This piece closes a round opening in the front wall of a gripper body and steadies the free end of a pivot pin. The pin's other end is pressed into the rear wall.

All depths run from the wall's outer face. The wall is 11 mm thick. Its opening starts with a recess 34 mm across and 3.5 mm deep, and continues as an M30 × 1.5 thread to the inner face. A crank swings 0.25 mm behind that face, so nothing may stand out there. The pin is 10 h6, on the opening's axis, and its end lies 4.5 mm deep.

The pin carries up to 1,447 N, about half of it at this end. Coolant and chips reach the outside. The fitter must be able to remove the piece with a common hand tool. We build 600 a year.

The socket must be true to the thread, or the pin will bind. Turning both from C45 bar in one chucking gives that.

The head is 33.9 mm across and 3.5 mm thick, so it sits flush in its recess with 0.1 mm play. Below it, a relief 27.7 mm across and 2.5 mm wide lets the threading tool run out. That leaves 5 mm of thread, ending flush with the inner face, with a 1 mm lead chamfer.

The socket is 10.03 mm wide, so the pin slides in, and 7 mm deep. It holds 6.5 mm of the pin with 0.5 mm to spare at the end. The pressure is 724 / (10 × 6.5) = 11 N/mm².

A slot across the head, 2.5 mm wide and 2 mm deep, takes a flat driver and leaves 2 mm of metal over the socket. The finished piece is blackened.

The part in OpenSCAD (millimetres):

```openscad
// Cap.

$fn = 96;

SEAT_FIT = 0.1;  // play of the caps' heads in their recesses
BODY_D = 36;
CHANNEL = 14;
CAP_D = 34;
CAP_HEAD = 3.5;
CAP_EDGE = 0.3;
CAP_SLOT_W = 2.5;
CAP_THREAD = 30;
CAP_SLOT_DEPTH = 2;
CAP_RELIEF_D = 27.7;
CAP_RELIEF_W = 2.5;
CAP_LEAD = 1;
CAP_SOCKET = 7;
CAP_L = (BODY_D - CHANNEL) / 2;
PIVOT_D = 10;
PIVOT_SLIP = 0.03;

eps = 0.01;

module cap_profile() {
    head_r = (CAP_D - SEAT_FIT) / 2;
    relief_r = CAP_RELIEF_D / 2;
    thread_r = CAP_THREAD / 2;
    socket_r = (PIVOT_D + PIVOT_SLIP) / 2;
    sink_r = PIVOT_D / 2 + CAP_EDGE;

    polygon([
        // head
        [0, 0],
        [head_r - CAP_EDGE, 0],
        [head_r, -CAP_EDGE],
        [head_r, -CAP_HEAD],
        // relief
        [relief_r, -CAP_HEAD],
        [relief_r, -CAP_HEAD - CAP_RELIEF_W],
        // thread
        [thread_r, -CAP_HEAD - CAP_RELIEF_W],
        [thread_r, -CAP_L + CAP_LEAD],
        [thread_r - CAP_LEAD, -CAP_L],
        // countersunk pivot socket
        [sink_r, -CAP_L],
        [socket_r, -CAP_L + sink_r - socket_r],
        [socket_r, -CAP_L + CAP_SOCKET],
        [0, -CAP_L + CAP_SOCKET]
    ]);
}

module cap() {
    difference() {
        rotate_extrude() cap_profile();

        // screwdriver slot
        translate([-CAP_D / 2, -CAP_SLOT_W / 2, -CAP_SLOT_DEPTH])
            cube([CAP_D, CAP_SLOT_W, CAP_SLOT_DEPTH + eps]);
    }
}

cap();
```
